Four pivot openings on a robot's drive linkage need closing. Each holds a taper roller bearing whose preload is set from outside.

- Housing bore 68 mm, in a machined face at least 120 mm across
- Bearing 32008: its outer ring ends 4 mm below that face
- A shim of about 0.5 mm, chosen at assembly, lies on the ring
- The rollers' cage stands out and needs a free space 60 mm across
- The pivot's pin ends 5 mm below the face
- Eight M6 threads in the face, on an 82 mm circle
- Axial thrust from the bearing up to 14 kN
- Outdoor-type dust; the cap stays visible and is handled at each bearing change
- 600 a year, four on each robot

Preload has to reach the bearing's outer ring and nothing else. The cap therefore has a spigot 3.5 mm long, which with the 0.5 mm shim makes up the 4 mm depth. It is 67.95 mm outside, a sliding fit in the bore, and hollowed to 60 mm for the cage. The remaining ring, less the 0.5 mm chamfer at its end, bears on about 690 mm², so 14 kN presses on it with 20 MPa.

The flange is 96 mm across and 8 mm thick. Eight counterbored holes take the M6 screws, each loaded by 14 / 8 = 1.8 kN. The counterbores are 5 mm deep: 3 mm of steel stays under the heads, which then stand 1 mm proud.

A round piece with a close spigot is a turning job, from C45 bar, with the holes drilled afterwards. It is blackened, and the flange's outer edges are chamfered for the fitter's hands.

The part in build123d (millimetres):

```python
"""Link cap."""

import math
from typing import NamedTuple
from build123d import *

class Ring(NamedTuple):
    """Screws evenly spaced on a circle."""

    size: int
    circle: float
    count: int
    start: float = 0
    left_out: int = 0  # so many places, from the start on, have no screw

    def points(self):
        return [polar(self.circle / 2, self.start + 360 * k / self.count) for k in range(self.left_out, self.count)]


class Bearing(NamedTuple):
    bore: float
    outer: float
    width: float


class Fork(NamedTuple):
    """A pivot whose pin is tight in the middle member, with a taper roller bearing and a cap in each prong."""

    bearing: Bearing
    middle: float  # half width of the middle member
    gap: float  # half width between the prongs
    face: float  # half width over the prongs
    spigot: float  # how far a cap reaches in
    seal: Bearing
    cap: float
    cap_thick: float
    screws: Ring
    far_screws: Ring | None = None  # if the far cap's differ

    @property
    def cap_screws(self):
        """Of the near and of the far cap."""
        return self.screws, self.far_screws or self.screws

    @property
    def seat(self):
        """The middle member's bore, which the pin's leading journal passes freely."""
        return self.bearing.bore + 1


def polar(radius, angle):
    return radius * math.cos(math.radians(angle)), radius * math.sin(math.radians(angle))


PITCH = {3: 0.5, 4: 0.7, 5: 0.8, 6: 1, 8: 1.25, 10: 1.5, 12: 1.75, 16: 2, 20: 2.5, 24: 3}
TAP_DRILL = {3: 2.5, 4: 3.3, 5: 4.2, 6: 5, 8: 6.8, 10: 8.5, 12: 10.2, 16: 14, 20: 17.5, 24: 21}
CLEAR = {3: 3.4, 4: 4.5, 5: 5.5, 6: 6.6, 8: 9, 10: 11, 12: 13.5, 16: 17.5, 20: 22, 24: 26}
SINK = {4: 8, 5: 10, 6: 11, 8: 15, 10: 18, 12: 20, 16: 26}
THREAD_DEPTH = {3: 8, 4: 9, 5: 11, 6: 13, 8: 17, 10: 20, 12: 24, 16: 28}
DRILL_POINT = 140
SLIP = 0.05  # spigots in their bores
SHIM = 0.5  # under each bearing cap; its thickness is chosen at assembly to set the preload
CAGE_ROOM = {68: 60, 80: 72, 100: 90}  # by a taper roller bearing's outside: the least bore of what bears on its outer ring
B32008 = Bearing(40, 68, 19)
LINK_PIVOT = Fork(B32008, 28, 31, 62, 4, Bearing(50, 68, 7), 96, 8, Ring(6, 82, 8, 22.5))
END_SCREW = 10
FAR = (0, 1, 0)
UP = (0, 0, 1)
DOWN = (0, 0, -1)
FRONT = (1, 0, 0)
CEILING = (Align.CENTER, Align.CENTER, Align.MAX)


def facing(way, x=0, y=0, z=0):
    """A place on a face that looks that way."""
    return Location(Plane((x, y, z), x_dir=FAR if way[0] else FRONT, z_dir=way))


def spread(places, ring):
    return [place * Pos(*point) for place in places for point in ring.points()]


def turned(profile):
    """A solid of revolution about Z from (radius, height) or (radius, height, fillet)."""
    with BuildPart() as part:
        with BuildSketch(Plane.XZ) as section:
            Polygon(*[p[:2] for p in profile], align=None)
            for p in profile:
                if len(p) > 2:
                    fillet(section.vertices().sort_by_distance((p[0], p[1], 0))[0], p[2])
        revolve(axis=Axis.Z)
    return part.part


def point_height(d):
    return d / 2 / math.tan(math.radians(DRILL_POINT / 2))


def through(d, depth):
    Cylinder(d / 2, depth, align=CEILING, mode=Mode.SUBTRACT)


def tapped(size, depth=None):
    """A blind thread, drilled three pitches deeper."""
    depth, core = depth or THREAD_DEPTH[size], TAP_DRILL[size]
    deep = depth + 3 * PITCH[size]
    add(turned([(0, 0), (size / 2, 0), (size / 2, -depth), (core / 2, -depth), (core / 2, -deep), (0, -deep - point_height(core))]), mode=Mode.SUBTRACT)


def counterbored(size, depth, sink=None):
    through(CLEAR[size], depth)
    through(SINK[size], sink or size + 0.5)


def eased(profile, *where, size=0.5):
    """The profile with a chamfer at the corners of those numbers."""
    out = []
    for k, p in enumerate(profile):
        if k not in where:
            out.append(p)
            continue
        for q in (profile[k - 1], profile[(k + 1) % len(profile)]):
            run = math.dist(p, q)
            out.append((p[0] + (q[0] - p[0]) * size / run, p[1] + (q[1] - p[1]) * size / run))
    return out


def cap_profile(d, thick, bearing, spigot, hollow):
    """The flange bears on z = 0; the spigot under it preloads the bearing's outer ring through a shim."""
    outer, inner = (bearing.outer - SLIP) / 2, CAGE_ROOM[bearing.outer] / 2
    return eased([(0, hollow), (inner, hollow), (inner, SHIM - spigot), (outer, SHIM - spigot), (outer, 0), (d / 2, 0), (d / 2, thick), (0, thick)], 3, 5, 6)


def cap_sink(screws, thick):
    return min(screws.size + 0.5, thick - 3)


LINK_CAP = cap_profile(LINK_PIVOT.cap, LINK_PIVOT.cap_thick, B32008, LINK_PIVOT.spigot, 0)
profile = LINK_CAP
screws = LINK_PIVOT.screws
thick = LINK_PIVOT.cap_thick
end = None

with BuildPart() as part:
    add(turned(profile))
    with Locations(*spread([Pos(0, 0, thick)], screws)):
        counterbored(screws.size, thick, cap_sink(screws, thick))
    if end:
        with Locations(facing(UP if end > 0 else DOWN, z=end)):
            tapped(END_SCREW)

result = part.part
```
